A spring balancer relieves a robot's shoulder. It rocks on two pins, and this part carries them above the robot's frame.

Datum is the rocking axis, midway between the pins.
- The frame's pad lies 287 mm below and is about 112 mm long and 218 mm wide. Six M16 screws come up through it, at ±24 mm lengthwise and at 0 and ±62 mm across.
- Needle bearings, 35 x 55 x 20 mm, sit from 173 to 193 mm on either side.
- A keeper closes each bearing from outside: spigot 56 mm, 24 mm deep, flange face at 222 mm, four M6 screws on a 74 mm circle.
- The balancer is 270 mm in diameter and 332 mm across its pin bosses. It tilts from 17° down to 25° up.
- Pull at worst: 25.5 kN forward, 24° upward, repeated at every deep lean.
- 1,000 a year, indoors, dusty.

The balancer has to rock between its pins, so the cradle is a U on a short stem. Its inside passes 186 mm below the axis and clears the tilted shell.

The pull has 23.2 kN forward and 10.5 kN upward. The stem is weakest beside its 100 x 25 mm window, about 240 mm below the axis. The bending there is 23.2 x 0.24 = 5.6 kN m on two legs some 42 mm wide and 84 mm thick. Their outer edges are well rounded, which leaves the two a section modulus of about 60,000 mm³. The bending then gives some 93 MPa and the upward pull 2 MPa more, or about 95 MPa. Ductile iron yields only at some 250 MPa. The pull repeats, so fatigue counts too: from nothing to 95 MPa is 48 MPa either way about a mean of 48 MPa. With some 120 MPa for a cast skin in reversed bending and 400 MPa of tensile strength, 48/120 + 48/400 = 0.52. That is a factor of 1.9, out of which the notch at the window's corners must still come. Casting gives the curved arms without welds in the tension side.

It is sand cast lying flat, with 2° of draft, and fed through its foot. The foot is 204 x 100 mm and stays within the pad. Its six threads are 29 mm deep.

Each lug is bored from outside in three steps: 56 mm for the keeper, 54.96 mm to grip the bearing, and 48 mm through for the pin.

CAD program (build123d, mm):

```python
"""Cradle."""

from bisect import bisect
from functools import cache
from itertools import accumulate
from math import copysign, cos, pi, radians, sin, tan
from typing import NamedTuple
from build123d import *

WAYS = {"+X": (1, 0, 0), "-X": (-1, 0, 0), "+Y": (0, 1, 0), "-Y": (0, -1, 0), "+Z": (0, 0, 1), "-Z": (0, 0, -1)}
PITCH = {3: 0.5, 4: 0.7, 5: 0.8, 6: 1, 8: 1.25, 10: 1.5, 12: 1.75, 16: 2, 20: 2.5}  # ISO 261, coarse
CLEARANCE = {3: 3.4, 4: 4.5, 5: 5.5, 6: 6.6, 8: 9, 10: 11, 12: 13.5, 16: 17.5}  # ISO 273, medium
COUNTERBORE = {4: 8, 5: 10, 6: 11, 8: 15, 10: 18, 12: 20, 16: 26}
LEAD_IN = 0.5
DRAFT = 2
RAMP = 20  # degrees, where an O-ring enters its bore
TIGHT = 0.04
CENTRE = (0, 0)
CUT = Mode.SUBTRACT


def point(axis, level, spot=CENTRE):
    u, v = spot[:2]
    return Vector({"X": (level, u, v), "Y": (u, level, v), "Z": (u, v, level)}[axis[-1]])


def facing(way, level=0, spot=CENTRE, toward=None):
    """The place at that level and spot whose z points the given way."""
    return Plane(point(way, level, spot), WAYS[toward or ("+Y" if way[1] == "X" else "+X")], WAYS[way]).location


def polar(radius, angle, about=CENTRE):
    return about[0] + radius * cos(radians(angle)), about[1] + radius * sin(radians(angle))


def ring(count, circle, about=CENTRE, start=None):
    """Spots on a bolt circle, half a step off the axes unless a start is given."""
    return [polar(circle / 2, (180 / count if start is None else start) + 360 * k / count, about) for k in range(count)]


def grid(us, vs, about=CENTRE):
    return [(about[0] + u, about[1] + v) for u in us for v in vs]


def oblong(u0, v0, u1, v1, radius=0):
    return [(u0, v0, radius), (u1, v0, radius), (u1, v1, radius), (u0, v1, radius)]


class Holes(NamedTuple):
    """Like holes in a face that looks the given way. Tapped and clear holes are named by their screw."""
    kind: str  # tapped, clear, plain or reamed
    size: float
    depth: float
    way: str
    level: float
    spots: list
    sink: float = 0  # depth of the counterbore or spot face
    sink_d: float = 0
    fine: float = 0  # pitch of a fine thread
    slant: Location = Location()  # carries a pattern onto a slanted face
    tip: float = 0  # depth of the drill's point in a blind hole

    @property
    def d(self):
        return CLEARANCE[self.size] if self.kind == "clear" else self.size

    @property
    def pitch(self):
        return self.fine or PITCH[self.size]

    @property
    def counterbore(self):
        return self.sink_d or COUNTERBORE[self.size]

    @property
    def drilled(self):
        return self.depth + 3 * self.pitch if self.kind == "tapped" else self.depth

    @property
    def mouths(self):
        return [self.slant * facing(self.way, self.level, spot) for spot in self.spots]

    @property
    def seats(self):
        return [mouth * Pos(0, 0, -self.sink) for mouth in self.mouths]


class Bore(NamedTuple):
    """A stepped bore (diameter, depth), with a chamfer at its mouth, or a ramp of some length for an O-ring."""
    way: str
    level: float
    steps: list
    spot: tuple = CENTRE
    ramp: float = 0

    @property
    def lead_in(self):
        """Its width and its depth."""
        return (self.ramp * tan(radians(RAMP)), self.ramp) if self.ramp else (LEAD_IN, LEAD_IN)

    @property
    def mouth(self):
        return facing(self.way, self.level, self.spot)

    @property
    def floor(self):
        return self.mouth * Pos(0, 0, -self.steps[0][1])


SHOULDER = (320, 780)
TAIL_TOP = 440
BALANCER_DIP = 4
BALANCER_SPAN = 760
PIVOT = polar(BALANCER_SPAN, 180 + BALANCER_DIP, SHOULDER)
CRADLE_BOLTS = grid((-24, 24), (-62, 0, 62))
CRADLE_FOOT, LUG_IN, LUG_OUT = TAIL_TOP - PIVOT[1], 170, 222
CRADLE_HALF = [(176, -10, 216, -10, 46, 4), (174, -65, 218, -85, 54, 4), (162, -124, 198, -158, 58, 4), (115, -164, 135, -208, 56, 4), (58, -182, 65, -228, 52, 4)]
CRADLE_SKIN = CRADLE_HALF + [(0, -186, 0, -230, 50, 4)] + [(-a, b, -c, d, e, f) for a, b, c, d, e, f in reversed(CRADLE_HALF)]
CRADLE_STEM = [(-102, CRADLE_FOOT, 102, CRADLE_FOOT, 50, 4), (-92, -250, 92, -250, 42, 4), (-100, -205, 100, -205, 40, 4)]
CRADLE_WINDOW = oblong(-50, CRADLE_FOOT + 42, 50, -220, 10)
CRADLE_LUG = [(0, LUG_IN - 2), (60, LUG_IN + 5, 5), (60, LUG_OUT - 4, 5), (46, LUG_OUT - 1), (45, LUG_OUT), (0, LUG_OUT)]
KEEPER_THICK = 6
KEEPER_SPIGOT = 56
TRUNNION_BEARING = 173
CRADLE_SEATS = [Bore(way, side * LUG_OUT, [(KEEPER_SPIGOT, 28), (55 - TIGHT, LUG_OUT - TRUNNION_BEARING), (48, LUG_OUT - LUG_IN + 2)]) for way, side in (("+Y", 1), ("-Y", -1))]
KEEPER_HOLES = Holes("clear", 6, KEEPER_THICK, "+Z", KEEPER_THICK, ring(4, 74))
KEEPER_TAPS = [Holes("tapped", 6, 13, seat.way, seat.level, KEEPER_HOLES.spots) for seat in CRADLE_SEATS]
CRADLE_TAPS = Holes("tapped", 16, 29, "-Z", CRADLE_FOOT, CRADLE_BOLTS)


def sketch(corners, plane=Plane.XY):
    """A polygon whose corners are rounded where they have a radius."""
    turn = sum(a[0] * b[1] - b[0] * a[1] for a, b in zip(corners, [*corners[1:], corners[0]]))
    with BuildSketch(plane) as outline:
        Polygon(*[corner[:2] for corner in corners[::1 if turn > 0 else -1]], align=None)
        for u, v, radius in (corner for corner in corners if corner[2:] > (0,)):
            fillet(outline.vertices().sort_by_distance((u, v, 0))[0], radius)
    return outline.sketch


def across(axis, level):
    return Plane(facing({"X": "+X", "Y": "-Y", "Z": "+Z"}[axis], level))


def prism(corners, axis, start, end, mode=Mode.ADD, draft=0):
    """Extrudes an outline from one level to another."""
    return extrude(sketch(corners, across(axis, start)), abs(end - start), dir=point(axis, end - start).normalized(), taper=draft, mode=mode)


def turned(profile, axis="Z", spot=CENTRE, mode=Mode.ADD):
    """Revolves a profile about the axis through a spot."""
    place = Plane(facing("+" + axis, 0, spot))
    return revolve(sketch(profile, Plane(place.origin, place.x_dir, -place.y_dir)), Axis(place.origin, place.z_dir), mode=mode)


def drill(*patterns):
    for holes in patterns:
        steps = [(holes.counterbore, holes.sink)] if holes.sink else []
        steps += [(holes.d, holes.depth)] + ([(holes.size - holes.pitch, holes.drilled)] if holes.kind == "tapped" else [])
        tool = turned([*stepped(steps)[:-1], (0, -holes.drilled - holes.tip)], mode=Mode.PRIVATE)
        with Locations(*holes.mouths):
            add(tool, mode=CUT)


def bore(*bores):
    for seat in bores:
        _, (radius, _), *rest = stepped(seat.steps)
        width, depth = seat.lead_in
        tool = turned([(0, 0), (radius + width, 0), (radius, -depth), *rest], mode=Mode.PRIVATE)
        add(seat.mouth * tool, mode=CUT)


def stepped(steps):
    tops = [0] + [depth for _, depth in steps]
    return [(0, 0), *[(d / 2, -level) for (d, depth), top in zip(steps, tops) for level in (top, depth)], (0, -tops[-1])]


def skin_section(row, axis):
    """A superellipse between two points of the parting plane; both halves lean in by the draft."""
    a, b, half, fullness = point(axis, 0, row[:2]), point(axis, 0, row[2:4]), *row[4:]
    middle, along, reach, lean = (a + b) / 2, (a - b).normalized(), (a - b).length / 2, half * tan(radians(DRAFT))
    edges = []
    for side in (1, -1):
        up = point(axis, side * half)
        turns = [(cos(k * pi / 400), sin(k * pi / 400) ** (2 / fullness)) for k in range(1, 400)]
        fine = [a, *(middle + along * (reach - lean * s) * copysign(abs(c) ** (2 / fullness), c) + up * s for c, s in turns), b]
        run = [0, *accumulate((q - p).length for p, q in zip(fine, fine[1:]))]
        marks = [(bisect(run, run[-1] * k / 12) - 1, run[-1] * k / 12) for k in range(1, 12)]
        points = [a, *(fine[i] + (fine[i + 1] - fine[i]) * ((s - run[i]) / (run[i + 1] - run[i])) for i, s in marks), b]
        tangents = [(up * way - along * lean).normalized() * (run[-1] / 12) for way in (1, -1)]
        edges.append(Edge.make_spline(points, tangents, parameters=list(range(13)), scale=False))
    return Face(Wire(edges))


def skin(rows, axis):
    """Lofts a sculpted body whose mould parts square to the axis."""
    return loft([skin_section(row, axis) for row in rows])


@cache
def cradle_body():
    with BuildPart() as body:
        skin(CRADLE_SKIN, "X")
        skin(CRADLE_STEM, "X")
        for side in (1, -1):
            turned([(r, side * y, *corner) for r, y, *corner in CRADLE_LUG], "Y")
            prism(CRADLE_WINDOW, "X", 0, side * 65, CUT, -DRAFT)
    return body.part


with BuildPart() as cradle:
    add(cradle_body())
    bore(*CRADLE_SEATS)
    drill(CRADLE_TAPS, *KEEPER_TAPS)

result = cradle.part
```
